An aircraft's flight electronics share one base, held off the cockpit floor by four 15 mm high rubber mounts with M4 studs. Measured from the base's centre, the mounts are at x ±62, y ±155 mm. Four cases need M4 threads at x ±17.5 and ±52.5, y −132 and −28. Two circuit boards need M3 standoffs at x ±61, with y −10 and 54 for one, and 69 and 133 for the other. A cover leaves 186 × 340 mm. The equipment weighs about 0.6 kg and sees 4.3 g in a hard landing. Twenty bases are needed a year.

All the equipment mounts on one level, so a flat plate is enough. I laser-cut it from 2 mm 5052-H32 and leave it bare.

The plate is 150 × 330 mm. That leaves 18 mm to the cover at each side and 5 mm at each end for movement on the rubber mounts, with 10 mm or more of metal beyond the mount centres.

Threads are pressed in. Eight 5.4 mm holes take M4 clinch nuts from below, and eight 4.2 mm holes take the board standoffs, so the cases and boards can be unscrewed from above without holding a nut.

In a hard landing the equipment and the plate together weigh about 36 N. Over the 310 mm span that gives 36 × 310 / 8 = 1,400 N mm, and about 16 MPa across the nut holes.

CAD program (OpenSCAD, mm):

```openscad
// Avionics tray.

$fn = 96;

SHEET = 2;
COMPUTER = [30, 90, 28];
LUG = 7;
TRAY = [150, 330];
TRAY_RADIUS = 8;
BUFFERS = [124, 310];
COMPUTER_X = [-52.5, -17.5, 17.5, 52.5];  // the radio and three computers
COMPUTER_Y = -80;
BOARD_Y = [101, 22];  // A, B
BOARD_HOLES = [122, 64];
CLEAR_M4 = 4.5;
CLINCH_M4_HOLE = 5.4;
STANDOFF_HOLE = 4.2;
eps = 0.1;

module grid(size, x = 0, y = 0) {
    for (i = [-1, 1], j = [-1, 1])
        translate([x + i * size[0] / 2, y + j * size[1] / 2])
            children();
}

// Through hole along z
module drill(diameter) {
    translate([0, 0, -eps])
        cylinder(d = diameter, h = SHEET + 2 * eps);
}

module lugs(size, x = 0, y = 0) {
    for (side = [-1, 1])
        translate([x, y + side * (size[1] / 2 + LUG)])
            children();
}

module rounded_rectangle(size, r) {
    offset(r = r)
        square([size[0] - 2 * r, size[1] - 2 * r], center = true);
}

module tray() {
    difference() {
        linear_extrude(SHEET)
            rounded_rectangle(TRAY, TRAY_RADIUS);

        grid(BUFFERS) drill(CLEAR_M4);

        for (x = COMPUTER_X)
            lugs(COMPUTER, x, COMPUTER_Y) drill(CLINCH_M4_HOLE);

        for (y = BOARD_Y)
            grid(BOARD_HOLES, 0, y) drill(STANDOFF_HOLE);
    }
}

tray();
```
